Design the spine of a flapping drone, 20 a year. Datum: centre of its underside, Z up, wings toward ±Y, mm.

- From below: 6 mm gearmotor, Z 0.9–18.6, shedding up to 0.5 W; 6 mm bearing, Z 19.2–21.2.
- From above: bearing bridge with 6 mm pilot legs, and ears 1.4 wide to Y ±4, Z 24.8–26.6.
- Deck: underside Z 30.6, 1.6 thick, its plate ending at X ±6.9, notches 2.7 wide from Y ±4.5 outward.
- Crank and yoke sweep X ±4.6, Y ±3.6, Z 26.9–30.4.
- Wing rods: 0.8 diameter, Y ±6, from Z 0.7, with 2.4 collars standing on Z 2.3.
- Hanging: cell 4 × 10 × 12, centred X −1.85; board 0.6 × 12 from X 1.15, its two tabs reaching Z 1.4.
- It rests over a well 9.8 × 13.8, corners R4.6, 13 deep.

Deck and bridge are pushed apart along X by 18 N and 27 N at 40 Hz.

Motor, bearing and bridge must share one axis, so a single 6.05 mm bore is reamed through in one pass. Sintered nylon bears the motor's heat, and the powder supports the clip and braces while they form.

Round the motor the bore opens to an 8 mm duct, leaving a 0.9 mm wall. Windows 5.9 mm wide face the wings, so their downwash blows through.

Above the tube, two columns hold the bridge's ears in grooves and end in 2.4 mm tenons for the deck. The push runs along X, so two braces carry it there. They bow out to X ±6.9 and clear the yoke by 0.6 mm.

The foot, 10.6 × 14.6 × 2.3 mm, overlaps the well by 0.4 mm all round and has sockets for the wing rods and a slot for the board's tabs. Two fingers with 0.4 mm barbs snap round the cell. They are 1.2 mm thick at the middle of its narrow sides, and up to 1.7 mm where they follow its rounded corners. Everything below the foot is trimmed to 0.25 mm inside the well.

CAD program (CadQuery, mm):

```python
"""Cage."""

import cadquery as cq

PIN_HOLE = 0.85
GLUE_GAP = 0.15  # a side, between printed faces
LEAD_IN = 0.3
STAND_H = 13
LEDGE, WELL_ROOM = 0.4, 0.25  # the foot's seat round the well, and the play in the well, a side
CELL_T, CELL_W, CELL_L, CELL_R, CELL_X = 4, 10, 12, 1.8, -1.85  # pouch cell 401012
CLIP_T, CLIP_ROOM, CLIP_W, CLIP_X, BACK_W, BACK_L = 1.2, 0.05, 2.4, -1.6, 2.4, 8  # two barbed fingers and a back for the cell
BARB, BARB_L, TONGUE_L = 0.4, 0.7, 1.5
BOARD_X = 1.15
BOARD_T = 0.6
BOARD_W = 12
BOARD_TAB_TOP = 1.4
BOARD_GAP = 0.1
FOOT_X, FOOT_Y, FOOT_R, FOOT_H, FOOT_EDGE = 10.6, 14.6, 5, 2.3, 0.15
CAGE_D, CAGE_H, CAGE_BORE, FLARE_H = 9.8, 20.9, 6.05, 3.7
WINDOW_W, WINDOW_SILL, WINDOW_TOP, WINDOW_R = 5.9, 4.2, 18.1, 2.2
DUCT_D, DUCT_TOP, SILL_T = 8, 15.3, 0.9  # air runs all round the motor's can, from window to window
COLUMN_W, BULGE_D, BULGE_Z, BULGE_RISE = 4.6, 10.7, 26.4, 0.7
CRANK_ROOM_Y, TENON_W, TENON_Y = 4.25, 2.4, 4.65
BRACE_W, BRACE_TOP_W, BRACE_T, BRACE_ROOT_T, BRACE_OUT, BRACE_IN, BRACE_NECK = 2.6, 5, 1, 1.5, 6.9, 5.2, 2.6
KNEE_Z, KNEE_R = 25, 2
ROOT_ROD_Y, ROOT_ROD_L, ROOT_ROD_TOP = 6, 25.5, 26.2
COLLAR_D = 2.4
BEARING_W = 1.2
BEARING_Z = 25.4
BRIDGE_LIP = 0.6
EAR_W = 1.4
EAR_Y = 4
BRIDGE_Z = BEARING_Z - BRIDGE_LIP
BRIDGE_TOP = BEARING_Z + BEARING_W
DECK_Z = 30.6
DECK_T = 1.6
DECK_L = 15.9
DECK_WAIST = (4.4, 3)
DECK_END_W = 3.4
DECK_TOP = DECK_Z + DECK_T
LOW = (True, True, False)


def foot_outline(inset=0):
    return cq.Sketch().rect(FOOT_X - 2 * inset, FOOT_Y - 2 * inset).vertices().fillet(FOOT_R - inset)


def cell_section(grow=0):
    return cq.Sketch().rect(CELL_T + 2 * grow, CELL_W + 2 * grow).vertices().fillet(CELL_R + grow)


def deck_outline():
    """From each column the deck sweeps in to the width of the braces, and keeps 1 mm from the wings at both ends of the stroke."""
    x, y = COLUMN_W / 2, (BULGE_D**2 - COLUMN_W**2) ** 0.5 / 2
    return (
        cq.Workplane("XY")
        .moveTo(-BRACE_OUT, 0)
        .lineTo(-BRACE_OUT, DECK_END_W / 2)
        .threePointArc((-DECK_WAIST[0], DECK_WAIST[1]), (-x, y))
        .threePointArc((0, BULGE_D / 2), (x, y))
        .threePointArc(DECK_WAIST, (BRACE_OUT, DECK_END_W / 2))
        .lineTo(BRACE_OUT, 0)
        .mirrorX()
    )


r, bulge_r = CAGE_D / 2, BULGE_D / 2
rods = [(0, ROOT_ROD_Y), (0, -ROOT_ROD_Y)]

# two side columns, cut from a turned outline
cage = (
    cq.Workplane("XZ")
    .polyline([(0, CAGE_H), (r, CAGE_H), (r, BULGE_Z - BULGE_RISE), (bulge_r, BULGE_Z), (bulge_r, DECK_TOP), (0, DECK_TOP)])
    .close()
    .revolve(360, (0, 0, 0), (0, 1, 0))
    .intersect(cq.Workplane("XY").box(COLUMN_W, BULGE_D + 1, DECK_TOP, centered=LOW))
)
# room for the crank and the yoke
cage = cage.cut(cq.Workplane("XY", origin=(0, 0, BRIDGE_TOP)).box(COLUMN_W, 2 * CRANK_ROOM_Y, DECK_TOP, centered=LOW))
# a tenon on each column locates the deck
tenons = (
    cq.Sketch()
    .rect(COLUMN_W, BULGE_D + 1)
    .push([(0, TENON_Y + 1), (0, -TENON_Y - 1)])
    .rect(TENON_W, 2, mode="s")
)
cage = cage.cut(cq.Workplane("XY", origin=(0, 0, DECK_Z)).placeSketch(tenons).extrude(DECK_T))
cage = cage.cut(cq.Workplane("XY", origin=(0, 0, DECK_TOP - GLUE_GAP)).box(COLUMN_W, BULGE_D + 1, 1, centered=LOW))
# grooves for the bridge's ears
cage = cage.cut(
    cq.Workplane("XY", origin=(0, 0, BRIDGE_Z))
    .box(EAR_W + 2 * GLUE_GAP, 2 * (EAR_Y + GLUE_GAP), BRIDGE_TOP - BRIDGE_Z, centered=LOW)
)

# motor tube, flared at the foot
tube = (
    cq.Workplane("XZ")
    .polyline([(0, FOOT_H), (FOOT_X / 2 - 0.1, FOOT_H), (r, FOOT_H + FLARE_H), (r, CAGE_H), (0, CAGE_H)])
    .close()
    .revolve(360, (0, 0, 0), (0, 1, 0))
)
cage = cage.union(tube)
# the flare makes way for each rod's collar
cage = cage.cut(
    cq.Workplane("XY", origin=(0, 0, FOOT_H)).pushPoints(rods).circle(COLLAR_D / 2 + GLUE_GAP).extrude(WINDOW_SILL)
)
window = cq.Sketch().rect(WINDOW_W, WINDOW_TOP - WINDOW_SILL).vertices().fillet(WINDOW_R)
cage = cage.cut(
    cq.Workplane("XZ", origin=(0, 0, (WINDOW_SILL + WINDOW_TOP) / 2)).placeSketch(window).extrude(FOOT_X, both=True)
)
# one bore lines up gearmotor, low bearing and bridge
cage = cage.cut(cq.Workplane("XY").circle(CAGE_BORE / 2).extrude(DECK_TOP))

# two bowed braces
root = r - 0.2
braces = (
    cq.Workplane("XZ")
    .polyline([
        (root - BRACE_ROOT_T, CAGE_H - 1), (root, CAGE_H - 1), (root, CAGE_H), (BRACE_OUT, KNEE_Z), (BRACE_OUT, DECK_Z), (BRACE_IN, DECK_Z),
        (BRACE_IN, DECK_Z - BRACE_NECK), (BRACE_OUT - BRACE_T, KNEE_Z + 0.3), (root - BRACE_ROOT_T, CAGE_H + 0.2),
    ])
    .close()
    .extrude(BRACE_TOP_W, both=True)
    .edges("|Y")
    .edges(cq.selectors.BoxSelector((0, -1, KNEE_Z - 1), (FOOT_X, 1, DECK_Z - 1)))
    .fillet(KNEE_R)
    .mirror("YZ", union=True)
)
# above the knee each flares, until it runs flush into the deck's flanks
flare = (
    cq.Workplane("YZ")
    .moveTo(0, 0)
    .lineTo(BRACE_W / 2, 0)
    .lineTo(BRACE_W / 2, KNEE_Z + 1)
    .tangentArcPoint((BRACE_TOP_W / 2, DECK_Z), relative=False)
    .lineTo(0, DECK_Z)
    .mirrorY()
    .extrude(DECK_L, both=True)
)
braces = braces.intersect(flare).intersect(deck_outline().extrude(DECK_Z))
cage = cage.union(braces)

foot = (
    cq.Workplane("XY")
    .placeSketch(foot_outline())
    .extrude(FOOT_H)
    .faces("<Z")
    .edges()
    .chamfer(FOOT_EDGE)
    .faces(">Z")
    .workplane(origin=(0, 0, FOOT_H))
    .pushPoints(rods)
    .hole(PIN_HOLE, FOOT_H - (ROOT_ROD_TOP - ROOT_ROD_L))
)
# slot for the board's tabs
foot = foot.cut(
    cq.Workplane("XY", origin=(BOARD_X + BOARD_T / 2, 0, 0))
    .box(BOARD_T + 2 * BOARD_GAP, BOARD_W + 2 * BOARD_GAP, BOARD_TAB_TOP, centered=LOW)
)
cage = cage.union(foot)

# clip for the cell, and a tongue opposite: they centre the craft in the stand's well
clip_l = CELL_L + CLIP_ROOM
clip = (
    cq.Workplane("XY", origin=(CLIP_X, 0, -clip_l - BARB_L))
    .box(CLIP_W, 2 * (CELL_W / 2 + CLIP_ROOM + CLIP_T), clip_l + BARB_L, centered=LOW)
)
clip = clip.union(
    cq.Workplane("XY", origin=(CELL_X, 0, -BACK_L)).box(CELL_T + 2 * (CLIP_ROOM + CLIP_T), BACK_W, BACK_L, centered=LOW)
)
clip = clip.cut(cq.Workplane("XY", origin=(CELL_X, 0, 0)).placeSketch(cell_section(CLIP_ROOM)).extrude(-clip_l))
clip = clip.cut(
    cq.Workplane("XY", origin=(CELL_X, 0, -clip_l)).box(CELL_T, CELL_W - CELL_R, clip_l, centered=(False, True, False))
)
# a barb with a lead-in under each finger
clip = clip.cut(
    cq.Workplane("YZ", origin=(0, 0, -clip_l))
    .polyline([(CELL_W / 2 - BARB, 0), (BARB - CELL_W / 2, 0), (-CELL_W / 2 - BARB / 2, -BARB_L), (CELL_W / 2 + BARB / 2, -BARB_L)])
    .close()
    .extrude(FOOT_X, both=True)
)
clip = clip.union(
    cq.Workplane("XY", origin=(DUCT_D / 2, 0, -TONGUE_L)).box(FOOT_X, BACK_W, TONGUE_L, centered=(False, True, False))
)
clip = clip.intersect(cq.Workplane("XY").placeSketch(foot_outline(LEDGE + WELL_ROOM)).extrude(-STAND_H))
cage = cage.union(clip)

for start, end in ((0, WINDOW_SILL - SILL_T), (WINDOW_SILL, DUCT_TOP)):  # the duct; under the windows a ring steadies the can
    cage = cage.cut(cq.Workplane("XY", origin=(0, 0, start)).circle(DUCT_D / 2).extrude(end - start))
    cage = cage.cut(
        cq.Workplane(obj=cq.Solid.makeCone(CAGE_BORE / 2 + LEAD_IN, CAGE_BORE / 2, LEAD_IN, cq.Vector(0, 0, end)))
    )

result = cage
```
